Where a motor's 6.5 mm encoder lead leaves its plastic cover, a small clamp must keep the lead's rubber bush compressed. Measured from the lead's centre on the flat seat, the bush lies in a 9.6 mm hole and stands 0.6 mm proud of the seat before it is pressed flush. Two 2.2 by 8 mm tapping screws enter pilot holes of 1.8 mm, 5.8 mm deep, at 8.5 mm to either side. The seat is 27.7 mm wide at its narrowest and ends 7.2 mm ahead of the centre, and a ridge rises 7.2 mm behind the centre. A tug of 50 N on the lead reaches this part through a 7.6 mm ferrule under the bush. It is splashed with coolant and may reach 100 °C. Make 20,000 a year.

The part is a flat plate with three holes, moulded in PBT-GF30 for heat and coolant. It measures 27 by 14 mm, which fits the seat and stays 0.2 mm clear of the ridge.

At 3 mm thick it leaves 5 mm of each screw in the 5.8 mm pilot holes. Taken as a bar between its screws, it sees 50 × 17 / 4 = 212 N mm from a tug. Beside the lead's hole about 7 mm of width remains, so the stress is roughly 20 MPa.

The squeezed bush also pushes on the plate all the time. It is 3 mm long and loses 0.6 mm, a fifth, so rubber with a stiffness of about 5 MPa on a ring of 39 mm² gives 5 × 0.2 × 39 = 39 N. This does not add to the tug: the bush stands on the ferrule and the ferrule on the hole's floor, so a tug first takes load off that floor. But the hole hems the rubber in, which can raise its push several times. Before the mould is made, press a bush flush in its hole, with lead and ferrule in place, and read the force. Above 75 N the lasting stress passes 30 MPa, about half of what PBT-GF30 bears at 100 °C, and the bush must be made shorter.

The lead's hole is 6.7 mm at the seat, 0.2 mm over the lead and well under the 7.6 mm ferrule, so the ferrule cannot follow the lead out. It widens outward by 2 degrees, which frees the core pin. The edges taper by 1.5 degrees, so the plate leaves a mould that parts at its seat.

CAD program (FreeCAD, mm):

```python
"""Encoder outlet."""

import math
import FreeCAD as App
import Part
from FreeCAD import Vector

OUTLET_W, OUTLET_L, OUTLET_T, OUTLET_SCREWS = 27, 14, 3, 17
ENCODER_LEAD_D = 6.5


def tan(angle):
    return math.tan(math.radians(angle))


OUTLET_HOLES = [(side * OUTLET_SCREWS / 2, 0) for side in (-1, 1)]


def cored(d, depth, draft, x=0, y=0):
    """What a tapered pin leaves, from z = 0 up."""
    return Part.makeCone(d / 2, d / 2 - depth * tan(draft), depth, Vector(x, y, 0))


def rounded_rectangle(w, l, r, z):
    """A closed wire centred on the z axis."""
    x, y = w / 2 - r, l / 2 - r
    corners = [(x, y, 0), (-x, y, 90), (-x, -y, 180), (x, -y, 270)]
    arcs = [Part.makeCircle(r, Vector(cx, cy, z), Vector(0, 0, 1), a, a + 90)
            for cx, cy, a in corners]
    edges = []
    for arc, following in zip(arcs, arcs[1:] + arcs[:1]):
        start = arc.valueAt(arc.LastParameter)
        end = following.valueAt(following.FirstParameter)
        edges += [arc, Part.LineSegment(start, end).toShape()]
    return Part.Wire(edges)


inset = OUTLET_T * tan(1.5)
outlet = Part.makeLoft([
    rounded_rectangle(OUTLET_W, OUTLET_L, 0.8, 0),
    rounded_rectangle(OUTLET_W - 2 * inset, OUTLET_L - 2 * inset, 0.8 - inset, OUTLET_T),
], True, True)
outlet = outlet.cut(cored(ENCODER_LEAD_D + 0.2, OUTLET_T, -2))
for x, y in OUTLET_HOLES:
    outlet = outlet.cut(cored(2.4, OUTLET_T, -1, x, y))

result = outlet
Part.show(result)
```
